- Top of a rover's sensor tower: it carries a spinning lidar and covers the electronics below.
- Frame under it: 430 × 390 mm outside, of 30 mm wide members. Two run across at y = ±180 and two along at x = ±200, measured from the centre. Their top slots take M6 nuts.
- The lidar's bracket stands at y = 20, on two M6 screws at x = ±22. With the lidar it weighs about 2 kg, and its centre of mass is some 105 mm up.
- The lidar's cable comes down through an M16 gland at (0, 120).
- The lidar's aim must not shift as the rover drives over gravel.
- Annual quantity 20.

The bracket's two screws are only 44 mm apart, in the middle of an opening of 370 × 330 mm. Shaking of the lidar therefore bends the plate directly, and stiffness sets the thickness.

I take 4.76 mm 5052 sheet, which is 3.8 times as stiff as 3.04 mm. Under 20 N in the middle it sags about 0.04 mm. Ribs or a bridge beneath would add pieces for no visible gain.

The plate is laser-cut flat, 430 × 390 mm, flush with the frame. It has eight 6.6 mm holes for the frame, two in each member. They lie 65 mm in from the corner posts' centres, where the slots are free for nuts. Two more take the bracket, with nuts below. The gland sits in a 16.4 mm hole, 100 mm behind the bracket, so that its cable can hang in a loop while the lidar tilts.

The part in CadQuery (millimetres):

```python
"""Roof."""

import cadquery as cq

THICK = 4.76
CLEAR = {3: 3.4, 4: 4.5, 5: 5.5, 6: 6.6, 10: 11}  # clearance holes
GLAND_D = 16
PROFILE = 30
POST_X = 200
POST_Y = 180
TOWER_W, TOWER_D = 2 * POST_X + PROFILE, 2 * POST_Y + PROFILE
ROOF_INSET = 65
ROOF_GLAND = (0, 120)
ROOF_CROSS_SCREWS = [(i * (POST_X - ROOF_INSET), j * POST_Y) for j in (-1, 1) for i in (-1, 1)]
ROOF_SIDE_SCREWS = [(i * POST_X, j * (POST_Y - ROOF_INSET)) for i in (-1, 1) for j in (-1, 1)]
LIDAR_Y = 20
YOKE_SCREW_X = 22


def flat_plate(w, h, t, middle, *drilled):
    """A rectangular plate with broken corners; each further word is a list of places and their hole."""
    plate = cq.Workplane("XY").rect(w, h).extrude(t).edges("|Z").fillet(1.5)
    for places, d in drilled:
        holes = (
            cq.Workplane("XY")
            .pushPoints([(x - middle[0], y - middle[1]) for x, y in places])
            .circle(d / 2)
            .extrude(t)
        )
        plate = plate.cut(holes)
    return plate


yoke = [(s * YOKE_SCREW_X, LIDAR_Y) for s in (-1, 1)]

result = flat_plate(
    TOWER_W,
    TOWER_D,
    THICK,
    (0, 0),
    (ROOF_CROSS_SCREWS + ROOF_SIDE_SCREWS + yoke, CLEAR[6]),
    ([ROOF_GLAND], GLAND_D + 0.4),
)
```
